The tail of a driverless vehicle needs a cover that comes off rearward for the battery and also carries a scanner and a safety edge. From nose, centre line and floor, a bulkhead face at 2,075 mm has M6 threads at ±150 and ±285, height 170, and cable windows from 28 to 115 on both sides, height 92 to 150; two frame ends at 2,158 have M4 threads at ±322, height 414. The 2 mm side skins turn in at 45° from 2,100 at ±500 to 2,160 at ±440, and behind 2,077 they are cut away from height 110.5 to 218.5; the deck's top is at 440, and the lower edge must stay 60 above the floor. The scanner is 50 mm square and 70 high, with four M3 threads 40 apart in its base and its window 35 to 62 above it, and must see backward and to both sides about 160 above the floor. The safety edge is 600 long with M4 threads at 0 and ±250, height 84, and a 9.6 mm lead gland at the same height, 100 to the right seen from behind; battery handles reach back to 2,097. Twenty a year, wiped daily.

One sheet can do all three jobs if it is folded inward to make a slot across the whole tail. The skin is 2 mm stainless 304 with four bends.

The slot runs from height 113 to 216 and is 83 mm deep. Its back lies on the bulkhead and takes the four M6 screws. Its lower shelf carries the scanner, whose view is then at about 160. The shelves follow the slanted corners, so the slot is open to both sides as well.

Above the slot the sheet stands at 2,160, about 60 mm behind the battery's handles, and two M4 screws hold it to the frame ends. Below, a flat strip backs the safety edge. Both upright faces end at ±438, which leaves a joint of 2 mm outside and 0.6 mm at the side skins' inner edge, so the cover draws straight off. A 16 mm hole with a grommet and a 10 mm hole pass the leads.

CAD program (build123d, mm):

```python
"""Tail skin. Draws off to the rear, for the battery."""

from build123d import *

CUT = Mode.SUBTRACT
DOWN = (0, 0, -1)
FORE = (-1, 0, 0)
SIDES = (-1, 1)
CLEAR = {3: 3.4, 4: 4.5, 5: 5.5, 6: 6.6, 8: 9, 10: 11, 12: 13.5}


def grid(a, b, centre=(0, 0)):
    """Four points, a by b apart."""
    return [(centre[0] + i * a / 2, centre[1] + k * b / 2) for i in SIDES for k in SIDES]


HALF_WIDTH, SKIRT_Z, DECK_Z = 500, 60, 440
SIDE_END, TAIL_CHAMFER = 2100, 60
TAIL_X, HALF_TAIL = SIDE_END + TAIL_CHAMFER, HALF_WIDTH - TAIL_CHAMFER
SKIN = 2
SLOT_X, SLOT_Z = 2077, (113, 216)                   # scanner slot across the tail
TAIL_SCREWS, TAIL_HORN = [(y, 170) for y in (-285, -150, 150, 285)], 36
EDGE_Z = 84
EDGE_SCREWS = [(-250, 0), (0, 0), (250, 0)]
EDGE_LEAD = 100
SCANNER_SCREWS = grid(40, 40)
TAIL_SCANNER_X = 2122
LEAD_Y = -62
GROMMET = (16, 8, 17.6, 20)                         # hole, bore, barb, flange
WHEEL_D = 279
AXLE_Z = WHEEL_D / 2
FRAME_T = 8
FRAME_Y = 318
DECK_T = 6
FRAME_TOP = DECK_Z - SKIN - DECK_T
TAIL_TOP_SCREWS = [(s * (FRAME_Y + FRAME_T / 2), FRAME_TOP - TAIL_HORN / 2) for s in SIDES]


def outline(*points, mode=Mode.ADD):
    Polygon(*points, align=None, mode=mode)


def round_off(r, *corners):
    fillet([vertices().sort_by_distance((*c, 0))[0] for c in corners], r)


def bent(t, *points, r=None):
    """Section of bent sheet: the points run along one face, the metal lies to their left, the inner radius is r, or t."""
    face = [Vector(p) for p in points]
    left = [(b - a).normalized().rotate(Axis.Z, 90) for a, b in zip(face, face[1:])]
    mitres = [left[0], *((a + b) / (1 + a.dot(b)) for a, b in zip(left, left[1:])), left[-1]]
    back = [p + m * t for p, m in zip(face, mitres)]
    outline(*[(p.X, p.Y) for p in face + back[::-1]])
    for p, q, a, b in zip(face[1:], back[1:], left, left[1:]):
        outer, inner = (p, q) if a.cross(b).Z > 0 else (q, p)
        round_off((r or t) + t, (outer.X, outer.Y))
        round_off(r or t, (inner.X, inner.Y))


def rods(d, spots, way, length, mode=Mode.ADD):
    with Locations(*[Plane(spot, z_dir=way) for spot in spots]):
        Cylinder(d / 2, length, align=(Align.CENTER, Align.CENTER, Align.MIN), mode=mode)


def drill(d, spots, way, depth):
    rods(d, spots, way, depth, CUT)


(low, high), half, edge = SLOT_Z, HALF_WIDTH - SKIN - 0.5, HALF_TAIL - 2
with BuildPart() as p:
    with BuildSketch(Plane.XZ):
        bent(SKIN, (TAIL_X, SKIRT_Z), (TAIL_X, low), (SLOT_X, low), (SLOT_X, high), (TAIL_X, high), (TAIL_X, DECK_Z))
    extrude(amount=half, both=True)
    with BuildSketch():
        for s in SIDES:
            outline((SIDE_END + SKIN, s * half), (TAIL_X - 6, s * (HALF_TAIL + 5.5)), (TAIL_X - 6, s * edge), (TAIL_X, s * edge), (TAIL_X, s * half))
    extrude(amount=DECK_Z, mode=CUT)
    drill(CLEAR[6], [(SLOT_X, y, z) for y, z in TAIL_SCREWS], FORE, SKIN)
    drill(GROMMET[0], [(SLOT_X, LEAD_Y, AXLE_Z)], FORE, SKIN)
    drill(CLEAR[4], [(TAIL_X, y, EDGE_Z) for y, z in EDGE_SCREWS] + [(TAIL_X, y, z) for y, z in TAIL_TOP_SCREWS], FORE, SKIN)
    drill(10, [(TAIL_X, EDGE_LEAD, EDGE_Z)], FORE, SKIN)
    drill(CLEAR[3], [(TAIL_SCANNER_X + x, y, low) for x, y in SCANNER_SCREWS], DOWN, SKIN)

result = p.part
```
